Job: a ring that closes the upper end of a vacuum capacitor around its bellows, passes RF current from the terminal to the bellows, and supports the drive's guide tube. Depths are from its top face.

- It lies under the floor of a copper cup, 58.4 mm inside with a 1.6 mm corner radius.
- Four M4 terminal screws on a 48 mm circle reach 4.2 mm deep.
- The bellows' cuff, 52 mm outside, ends at a depth of 6.5 mm. Outside the cuff is vacuum; inside is air.
- The guide tube is 35.44 mm in diameter. Its 38.5 mm flange rests at a depth of 1.4 mm and presses down with 300 N.
- Height: 8 mm at most.
- The ring passes through a vacuum furnace at 820 °C with its neighbours.
- It carries 80 A rms at 13.56 MHz.
- We build 2,000 units a year, one ring in each.

Oxygen-free copper suits both the current and the vacuum. I turn the ring to 58.3 mm by 7.5 mm, which leaves 0.05 mm a side in the cup for brazing, and chamfer its top edge 1.6 mm to clear the cup's corner.

The furnace leaves copper too soft for M4 threads. Four 6.5 mm holes, 5 mm deep, therefore take steel thread bushes. These holes reach a radius of 27.25 mm, past the bellows at 26 mm, so a through hole would open into the vacuum. They stay blind, with 1.5 mm of copper left over the cuff's recess.

That recess is 52.1 mm in diameter and 1 mm deep, and centres the bellows. The guide tube passes through a 35.5 mm bore and sits in a 39 mm seat, 1.4 mm deep. Its flange bears on about 140 mm², so 300 N gives 2.1 MPa, acceptable on soft copper.

The part in CadQuery (millimetres):

```python
"""End plate. z = 0 is its lower face; the brief's depths run down from the top face, z = 7.5."""

import cadquery as cq

BRAZE_GAP = 0.1  # on the diameter
EDGE = 0.3
SHELL_T = 0.8
CUP_D = 60
END_D = CUP_D - 2 * SHELL_T - BRAZE_GAP
END_T, END_EDGE, END_SEAT_D, END_SEAT_H = 7.5, 1.6, 39, 1.4
BUSH_D, BUSH_L = 6.5, 5  # steel threads in the furnace-soft copper
BELLOWS_D = 52
BELLOWS_SEAT = 1
HEAT_D = 35.5  # bore that takes the guide tube
PLATE_PCD = 48

result = (
    cq.Workplane("XY")
    .circle(END_D / 2)
    .extrude(END_T)
    .faces(">Z")
    .edges()
    .chamfer(END_EDGE)
    .faces(">Z")
    .workplane()
    .cboreHole(HEAT_D, END_SEAT_D, END_SEAT_H)
    .faces("<Z")
    .workplane()
    .circle((BELLOWS_D + BRAZE_GAP) / 2)
    .cutBlind(-BELLOWS_SEAT)  # takes the bellows' upper cuff
    .faces("|Z")
    .faces(">Z[-2]")
    .edges(cq.selectors.RadiusNthSelector(0))
    .chamfer(EDGE)
    .faces(">Z")
    .workplane()
    .polarArray(PLATE_PCD / 2, 0, 360, 4)
    .circle(BUSH_D / 2)
    .cutBlind(-BUSH_L)
)
```
